We need the deck that closes a drone's electronics bay and carries its 2.2 kg battery tray. In a hard landing an arm pivot loads it sideways with 630 N. Datum: craft centre, y aft, mm.

- Pivot bushes Ø6.95: (±93,-152), (±123,163)
- M3 spacers: (±67,-169), (±70,-143), (±70,-52), (±53,-36), (±53,26), (±53,88), (±100,170), (±60,186)
- M3 heat sinks: (±64.1,115.7), (±88.7,132.9)
- Stop-post spigots Ø4.6, adjustable slightly: (±90.7,-172.9), (±119.9,183.8), (±77.5,-70), (±105,129)
- M3 hatch posts: (0,±109)
- Standoffs Ø4.2: canopy (±78,-160), (±75,-100), (±122,143), (±80,180); receiver (±25,-152)
- Grommets: Ø17 at (-20,-114.5), Ø30 at (18,126)
- Battery straps, 20×1.5: (±45.75,±60)
- Tray openings 68×52: (0,-62), (0,0), (0,62), for reaching the electronics
- Motor plugs to reach: around (±48,-143), (±75,160)
- Folded motor mounts, at the deck's height: keep |x|>77 free, y 62–97

A canopy covers it. Yearly need: 300.

The deck has to be stiff in its own plane yet open enough to service what lies below. A flat laser-cut sheet does both. In 7075-T6, 1.2 mm thick, the pivot load gives 630 / (6.95 × 1.2) = 76 MPa at the bush.

The pivot holes are reamed to 7 mm. The stop posts' holes are 5 mm for 4.6 mm spigots, so each post can be slid against its locked arm before its screw is tightened.

Three 68 × 52 mm windows repeat the tray's openings, so fingers reach the electronics with the battery out. Four more windows lie over the motor plugs, which lets a motor be unplugged with the deck in place. Their corners are rounded to 4 mm. The strap slots are 24 × 3.5 mm, with room to thread a 20 mm strap. Sharp edges would cut fingers and chafe the straps, so the rim, slots and windows have a 0.25 mm chamfer on both faces. The round holes have none, which leaves the pivot bushes the full 1.2 mm to bear on.

The waist narrows to about 148 mm, which leaves the folded motor mounts their room.

CAD program (build123d, mm):

```python
"""Upper plate."""

from math import atan2, degrees, radians, sin, tan
from build123d import *

CLEAR = {2: 2.4, 2.5: 2.9, 3: 3.4, 4: 4.3}
UP = (0, 0, 1)


def pairs(*points):
    """Each point and its mirror image across x = 0."""
    return [(side * x, y) for x, y in points for side in (-1, 1)]


def square(x, y, centre=(0, 0)):
    return [(centre[0] + a * x, centre[1] + b * y) for b in (-1, 1) for a in (-1, 1)]


def both_x(half):
    """A whole outline from the corners (x, y[, radius]) of its +x half."""
    return [*half, *[(-p[0], *p[1:]) for p in reversed(half) if p[0]]]


def frame(origin, x, z):
    return Location(Plane(origin, x_dir=x, z_dir=z))


def spot(place, *point):
    return [round(v, 4) for v in (place * Pos(*point)).position]


ROTOR_XY, ARM_Z = 283, 300
FRONT_PIVOT, REAR_PIVOT = (93, -152), (123, 163)
PIVOTS = pairs(FRONT_PIVOT, REAR_PIVOT)  # front left, front right, rear left, rear right
ROTORS = square(ROTOR_XY, ROTOR_XY)
HEADINGS = [degrees(atan2(r[1] - p[1], r[0] - p[0])) for p, r in zip(PIVOTS, ROTORS)]
FOLDS = [(to - h + 180) % 360 - 180 for h, to in zip(HEADINGS, (90, 90, -90, -90))]  # folded, the arms lie along the waist
ROOTS = [Pos(*p, ARM_Z) * Rot(0, 0, h) for p, h in zip(PIVOTS, HEADINGS)]
ROOT_W = 31
COLLAR_D = 30
TUBE_D = 25
BUSH_D = 7
PLATE_T, BAY_H = 1.2, 36
EDGE_BREAK = 0.25  # chamfer on the rim, slots and windows
FLOOR_Z = ARM_Z - BAY_H / 2
BELLY_Z = FLOOR_Z - PLATE_T
PLATE_FRONT = [(12, -191), (110, -175)]
FRONT_SHOULDER = [(123, -168, 8), (125, -155, 10), (97, -114, 120), (82, -68, 120)]
REAR_SHOULDER = [(108, 125, 80), (154, 140, 5), (155, 161, 15), (142, 185, 10), (88, 193, 200), (0, 198, 600)]
UPPER_OUTLINE = both_x([*PLATE_FRONT, *FRONT_SHOULDER, (79, -40, 100), (79, 25, 100), (74, 72, 100), (74, 102, 8), *REAR_SHOULDER])
EDGE_SLOTS = [(74.5, -12, 42), (69.5, 50, 38)]  # x, y, length
DECK_WINDOWS = [[(32, -170), (56, -164), (64, -152), (64, -116), (32, -116)], [(94, 174), (96, 149), (72, 142), (54, 150), (54, 172)]]  # over the motors' plugs
SPINE_WINDOWS = [[(17, -178), (17, -127)], [(46, 149), (46, 184)]]
SPACER_D = 6
SPIGOT_D = 4.6
SIDE_X, SIDE_Y, SIDE_PITCH, TAIL_SPACER = 53, 26, 62, (60, 186)
NOSE_SPACER, SHOULDER_SPACERS, HIP_SPACER = (67, -169), [(70, -143), (70, -52)], (100, 170)
SIDE_SPACERS, TAIL_SPACERS = [NOSE_SPACER, *SHOULDER_SPACERS, *[(SIDE_X, SIDE_Y + k * SIDE_PITCH) for k in (-1, 0, 1)]], pairs(HIP_SPACER, TAIL_SPACER)
SPACERS = pairs(*SIDE_SPACERS) + TAIL_SPACERS
OPEN_STOPS = [spot(root, 10, (ROOT_W + SPACER_D) / 2 * (-1 if fold > 0 else 1), 0)[:2] for root, fold in zip(ROOTS, FOLDS)]
FOLD_STOPS = pairs((FRONT_PIVOT[0] - (TUBE_D + SPACER_D) / 2, -70), (REAR_PIVOT[0] - (COLLAR_D + SPACER_D) / 2, 129))
CANOPY_SCREWS, HATCH_SCREWS = pairs((78, -160), (75, -100), (122, 143), (80, 180)), [(0, -109), (0, 109)]
STANDOFF_D = 4.2
BATTERY = (90, 200, 62)
BATTERY_SOCKET = (18, 45)
TRAY_WINDOWS = (-62, 0, 62)
TRAY_WINDOW = (68, 52, 6)
STRAP_Y, STRAP_W, STRAP_T = (-60, 60), 20, 1.5
SINK_T = 8
SINK_EDGE_X = (-21, 9)
FRONT_SINK, REAR_SINK, REAR_SINK_ANGLE = (62, -105), (79, 131), 35
SINKS = [*[frame((x, y, BELLY_Z), (0, -x, 0), UP) for x, y in pairs(FRONT_SINK)],
         *[Pos(s * REAR_SINK[0], REAR_SINK[1], ARM_Z) * Rot(0, 0, s * REAR_SINK_ANGLE) * frame((0, 0, 0), (s, 0, 0), (0, 1, 0)) for s in (-1, 1)]]
REAR_SINK_SCREWS = [spot(sink, x, 0, -SINK_T / 2)[:2] for sink in SINKS[2:] for x in SINK_EDGE_X]
GNSS_Y = -152
GNSS_BOLTS = pairs((25, 0))
LARGE_GROMMET = (13, 17, 21)
WIDE_GROMMET = (26, 30, 34)
GNSS_GROMMET = (-20, -114.5)
BATTERY_GROMMET = (BATTERY_SOCKET[0], 126)


def rounded(corners, closed=True):
    """Each corner as (start, middle, end) of its fillet, or as (point,) if it is sharp."""
    out = []
    for k, corner in enumerate(corners):
        p, r = Vector(*corner[:2]), corner[2] if len(corner) > 2 else 0
        if not r or not closed and k in (0, len(corners) - 1):
            out.append((p,))
            continue
        a, b = ((Vector(*corners[i % len(corners)][:2]) - p).normalized() for i in (k - 1, k + 1))
        half = radians(a.get_angle(b)) / 2
        out.append((p + a * (r / tan(half)), p + (a + b).normalized() * (r / sin(half) - r), p + b * (r / tan(half))))
    return out


def outline(corners, plane=Plane.XY):
    """A sketch through corners (x, y[, radius])."""
    bends = rounded(corners)
    arcs = [Edge.make_three_point_arc(*bend) for bend in bends if len(bend) == 3]
    lines = [Edge.make_line(a[-1], b[0]) for a, b in zip(bends, bends[1:] + bends[:1]) if (b[0] - a[-1]).length > 1e-6]
    with BuildSketch(plane) as sketch:
        make_face(arcs + lines)
    return sketch.sketch


def flat(sketch, thickness):
    with BuildPart() as p:
        extrude(sketch, thickness, dir=UP)
    return p.part


def pierce(d, at=((0, 0),)):
    with Locations(*[tuple(p) for p in at]):
        Circle(d / 2, mode=Mode.SUBTRACT)


def shifted(points, y):
    return [(a, b + y) for a, b in points]


TALL_STANDOFFS = CANOPY_SCREWS + shifted(GNSS_BOLTS, GNSS_Y)

with BuildSketch() as s:
    add(outline(UPPER_OUTLINE))
    pierce(BUSH_D, PIVOTS)
    pierce(CLEAR[3], SPACERS + REAR_SINK_SCREWS + HATCH_SCREWS)
    pierce(SPIGOT_D + 0.4, OPEN_STOPS + FOLD_STOPS)
    pierce(STANDOFF_D, TALL_STANDOFFS)
    pierce(LARGE_GROMMET[1], [GNSS_GROMMET])
    pierce(WIDE_GROMMET[1], [BATTERY_GROMMET])
    for x, y, length in EDGE_SLOTS:
        with Locations(*pairs((x, y))):
            SlotOverall(length, 3.5, rotation=90, mode=Mode.SUBTRACT)
    with Locations(*pairs(*[((BATTERY[0] + STRAP_T) / 2, y) for y in STRAP_Y])):
        SlotOverall(STRAP_W + 4, 3.5, rotation=90, mode=Mode.SUBTRACT)
    with Locations(*[(0, y) for y in TRAY_WINDOWS]):
        RectangleRounded(*TRAY_WINDOW, mode=Mode.SUBTRACT)
    add([outline([(s * x, y, 4) for x, y in window]) for window in DECK_WINDOWS for s in (-1, 1)], mode=Mode.SUBTRACT)
    add([outline([(x, y, 4) for x, y in both_x(window)]) for window in SPINE_WINDOWS], mode=Mode.SUBTRACT)

with BuildPart() as p:
    add(flat(s.sketch, PLATE_T))
    # A round hole's rim is a single edge, and stays sharp
    rims = [wire.edges() for face in p.faces().filter_by(Axis.Z) for wire in face.wires() if len(wire.edges()) > 1]
    chamfer([edge for rim in rims for edge in rim], EDGE_BREAK)

result = p.part
```
